- Leads 40 A from a breaker's bimetal to the branch wire, and lets a set screw adjust that bimetal.
- Datum: case front x 0, load end y 0, pole's middle z 0.
- Bimetal: 7 mm wide, brazed on top at y 31.6, from x 4.5. It runs back to a latch hook near x 45.
- M3 set screw: pushes towards the line end at x 8.5, tip at y 30.0.
- Case: two pairs of ribs at x 21 and 30.5, centred on y 25, 1.5 mm apart, grip the strap.
- Lug: a 7.2 mm wide hole, 10 mm long. The strap lies against its far wall at (37.1, 16.2), square to a clamp screw that is tilted 20°.
- Wire: 8 AWG copper or aluminium, 2.3 N m on the screw, about 1.8 kN of clamping.
- 600,000 a year.

One strip can be conductor, wire seat and adjusting spring. I take copper ETP, 6.6 × 1.6 mm: 10.6 mm², or 3.8 A/mm² at 40 A. It fits the lug's 7.2 mm hole and presses into the 1.5 mm rib gaps.

Three bends lead it from the bimetal down to the ribs, along y 25, and then at the lug's tilt through its full 10 mm. The wire is clamped straight onto it.

The free end, from the first ribs to the set screw, is 12.5 mm long. Treated as a plain cantilever, it tilts the bimetal so that the hook, 36.5 mm further back, moves 1.5 × 36.5 / 12.5 − 1 = 3.4 times as far as the screw, the other way. The ribs are there to keep the wire's clamping out of that setting.

A progressive die cuts and bends it at 1.3 mm inside radius. Tin suits aluminium wire; the braze pad stays bare.

The part in CadQuery (millimetres):

```python
"""Load strap."""

from math import atan2, cos, radians, sin, tan
import cadquery as cq


def turned(point, angle, about=(0, 0)):
    """A point given from a pivot, after turning about that pivot."""
    c, s = cos(radians(angle)), sin(radians(angle))
    return (about[0] + c * point[0] - s * point[1], about[1] + s * point[0] + c * point[1])


BIMETAL_Y = 31.6
BIMETAL_ENDS = (4.5, 47.8)
STRAP_T = 1.6
STRAP_R = 1.3
LUG_AT = (31, 14)
LUG_TILT = 20
LUG_L = 10
LUG_ROOM = (-1, 6.5)
LOAD_W = 6.6
LOAD_Y = 25
LOAD_END = turned((LUG_ROOM[1] - STRAP_T / 2, -LUG_L / 2), LUG_TILT, LUG_AT)
LOAD_PATH = [(BIMETAL_ENDS[0], BIMETAL_Y - STRAP_T / 2), (11.5, BIMETAL_Y - STRAP_T / 2, STRAP_R), (17.3, LOAD_Y, STRAP_R),
             (LOAD_END[0] - (LOAD_Y - LOAD_END[1]) * tan(radians(LUG_TILT)), LOAD_Y, STRAP_R), LOAD_END]


def band(path, thickness, width):
    """A strip bent along a path, whose corners give their inside radius."""
    angles = [atan2(q[1] - p[1], q[0] - p[0]) for p, q in zip(path, path[1:])]
    left, right, bends = [], [], []
    for p, a, b in zip(path, angles[:1] + angles, angles + angles[-1:]):
        reach = thickness / 2 / cos((b - a) / 2)
        dx, dy = -reach * sin((a + b) / 2), reach * cos((a + b) / 2)
        left.append((p[0] + dx, p[1] + dy))
        right.append((p[0] - dx, p[1] - dy))
        if len(p) > 2:
            inside, outside = (left[-1], right[-1]) if b > a else (right[-1], left[-1])
            bends += [(inside, p[2]), (outside, p[2] + thickness)]

    strip = cq.Workplane("XY").polyline(left + right[::-1]).close().extrude(width / 2, both=True)
    for (x, y), radius in bends:
        strip = strip.edges("|Z").edges(cq.selectors.NearestToPointSelector((x, y, 0))).fillet(radius)
    return strip


strap = band(LOAD_PATH, STRAP_T, LOAD_W)

result = strap
```
